Under the 8 mm footwell deck of a simulator, two lengthwise stiffeners need a crosswise member that leads their load out to the deck's side supports. Datum: the deck's underside on its centreline.

- The stiffeners are 10 mm thick and 40 deep, and cross at x = 85 each way. There they are open from below, with 19.9 mm left at the top.
- When someone steps in, each presses down with about 1.05 kN.
- The deck's supports lie near x = 250 each way.
- Countersunk M5 holes in the deck wait at x = 198 each way.
- Cables pass through at x = 0 and x = 140, 18 mm down, each in a 20 mm hole that lets a moulded USB-A plug through (16 x 8 mm, 18 mm across its corners).
- It must end within x = 215 each way, short of the supports.
- Yearly need: 20.

Between the two stiffeners the bending is 1.05 kN x 165 mm = 173 Nm. A strip of 6061, 10 mm thick and 40 deep, takes that with 65 MPa, and about 85 MPa at the cable hole in the middle. It is flat, so it is laser cut, with M5 threads tapped into its top edge.

The rib is 416 mm long. It keeps its full depth to x = 120 and tapers to 20 mm at the ends, where less bending is left.

Here the load squeezes the top edge, so both slots are cut from above, 20.1 mm deep, and the lower half stays whole for the tension. An empty slot would leave 19.9 mm to do all the work, at some 260 MPa, about the yield. Gap-filling epoxy in the 10.6 mm slots therefore has to carry the pressure across.

The part in FreeCAD (millimetres):

```python
"""Cross rib."""

import FreeCAD as App
import Part
from FreeCAD import Vector

PITCH = {3: 0.5, 4: 0.7, 5: 0.8, 6: 1, 8: 1.25, 12: 1.75}
CORE = {3: 2.5, 4: 3.3, 5: 4.2, 6: 5, 8: 6.8, 12: 10.2}
RIB_T, RIB_H, RIB_PLAY, RIB_LEAD_DROP = 10, 40, 0.2, 18  # two keels and a cross rib, halved into each other under the front deck
RIB_SLOT_W = RIB_T + 0.6  # takes plate at the top of its rolling tolerance
KEEL_X = 85
CROSS_RIB_DEPTHS = {120: RIB_H, 208: 20}
CROSS_RIB_LEAD_X = 140
CROSS_RIB_SCREW_X = 198
Y = Vector(0, 1, 0)
Z = Vector(0, 0, 1)
SIDES = (1, -1)


def core_depth(d, depth):
    return depth + 2 * PITCH[d]


def tapped(at, along, d, depth):
    thread = Part.makeCylinder(d / 2, depth, at, along)
    core = Part.makeCylinder(CORE[d] / 2, core_depth(d, depth), at, along)
    return thread.fuse(core)


LEAD_HOLE_D = 20


def rib_holes(screws, leads):
    """A rib hangs under y = 0, its length along x."""
    return [
        *[tapped(Vector(x, 0, RIB_T / 2), -Y, 5, 10) for x in screws],
        *[Part.makeCylinder(LEAD_HOLE_D / 2, RIB_T, Vector(x, -RIB_LEAD_DROP, RIB_T), -Z) for x in leads],
    ]


CROSS_RIB_HOLES = rib_holes([s * CROSS_RIB_SCREW_X for s in SIDES], [0, CROSS_RIB_LEAD_X])
depths = {s * x: depth for x, depth in CROSS_RIB_DEPTHS.items() for s in SIDES}
slots = [s * KEEL_X for s in SIDES]
slot_y = 0
holes = CROSS_RIB_HOLES

corners = [Vector(min(depths), 0, 0), *[Vector(x, -depths[x], 0) for x in sorted(depths)], Vector(max(depths), 0, 0)]
part = Part.Face(Part.makePolygon(corners + corners[:1])).extrude(Z * RIB_T)

# Round the lower corners
lower_edges = [e for e in part.Edges if e.BoundBox.ZLength > RIB_T / 2 and e.CenterOfMass.y < -1]
part = part.makeFillet(6, lower_edges)

slot_h = RIB_H + RIB_PLAY
for x in slots:
    part = part.cut(Part.makeBox(RIB_SLOT_W, slot_h, RIB_T, Vector(x - RIB_SLOT_W / 2, slot_y - slot_h / 2, 0)))
for hole in holes:
    part = part.cut(hole)

result = part.removeSplitter()
Part.show(result)
```
